- Fixed core of a drone's outrunner motor: it carries the stator and both shaft bearings. 1,600 a year.
- Datum: the pod's mounting face and the rotor's axis, z up.
- Pod: a recess 14 across and 1.6 deep; four M3 screws on a 25 mm circle, reaching 4 mm above the face.
- Bearings 4 x 11 x 4: the lower from z = -1 to 3, the upper from 10 to 14. A 7 mm clip slides onto the shaft from the side, just under the lower one.
- Stator: bore 14.06, from z = 6.3 to 12.3. Its coils hang down to z = 4.8.
- Three sleeved leads, 2.3 across, pass at (0, -16.6) and (±4.4, -16).
- The turning ring starts at z = 5, radius 20.1; the bell's underside is at 14.4.
- Loads: 17.9 N of lift, 0.34 N m. Dry, dusty air; the coils need cooling.

Everything important here is round and shares one axis, so the base is turned from 6061, then drilled on the mill and anodised.

A flange 38 across and 4.2 thick gives the M3 screws their 4 mm of thread and stays 0.6 under the coils. A spigot 1 long centres it in the pod. The lower bearing ends flush with that spigot, which leaves the clip's way in from the side open.

The tower is 14 across and ends at z = 14. A step 16 across, up to z = 6.3, sets the stator's height. Both bearing seats are bored to N7, with a land between them that stands in by 0.7. Lift pulls the shaft upward, and the clip passes it through the lower bearing into this land. About 1.5 of wall remains round the seats.

Four 7.5 mm windows between the screws save mass. The pod's face closes them from below, so cooling air comes in round the flange, which ends 1.1 short of the ring's inner face and 0.8 below its edge. The lead holes are 2.4 and keep 1.2 of metal to the rim.

CAD program (CadQuery, mm):

```python
"""Motor base."""

import cadquery as cq

PHASES, PHASE_D = [(-4.4, -16), (0, -16.6), (4.4, -16)], 2.4
BASE_R, BASE_T, MOTOR_SCREW_AT, BASE_PILOT = 19, 4.2, 12.5, 1
TOWER_R, TOWER_H, BASE_WINDOW_AT, BASE_WINDOW_D = 7, 14, 13, 7.5
BEARING_D = 11
BEARING_W = 4
BEARING_SHOULDER = 0.7
BEARING_Z = (-BASE_PILOT, 10)
STACK_Z = 6.3

low, high, c = BEARING_Z[0] + BEARING_W, BEARING_Z[1], 0.3
seat, pilot = (BEARING_D - 0.014) / 2, TOWER_R - 0.03  # N7
base = (
    cq.Workplane("XZ")
    .polyline([
        (seat, c - BASE_PILOT), (seat + c, -BASE_PILOT), (pilot - c, -BASE_PILOT), (pilot, c - BASE_PILOT),
        (pilot, 0), (BASE_R, 0), (BASE_R, BASE_T), (TOWER_R + 1, BASE_T),
        (TOWER_R + 1, STACK_Z), (TOWER_R, STACK_Z), (TOWER_R, TOWER_H - c), (TOWER_R - c, TOWER_H),
        (seat + c, TOWER_H), (seat, TOWER_H - c),
        (seat, high), (seat - BEARING_SHOULDER, high), (seat - BEARING_SHOULDER, low), (seat, low),
    ])
    .close()
    .revolve(360, (0, 0, 0), (0, 1, 0))
    .copyWorkplane(cq.Workplane("XY", origin=(0, 0, BASE_T)))
    .polarArray(MOTOR_SCREW_AT, 0, 360, 4)
    .hole(3, BASE_T)
    .polarArray(BASE_WINDOW_AT, 45, 360, 4)
    .hole(BASE_WINDOW_D, BASE_T)
    .pushPoints(PHASES)
    .hole(PHASE_D, BASE_T)
)

result = base
```
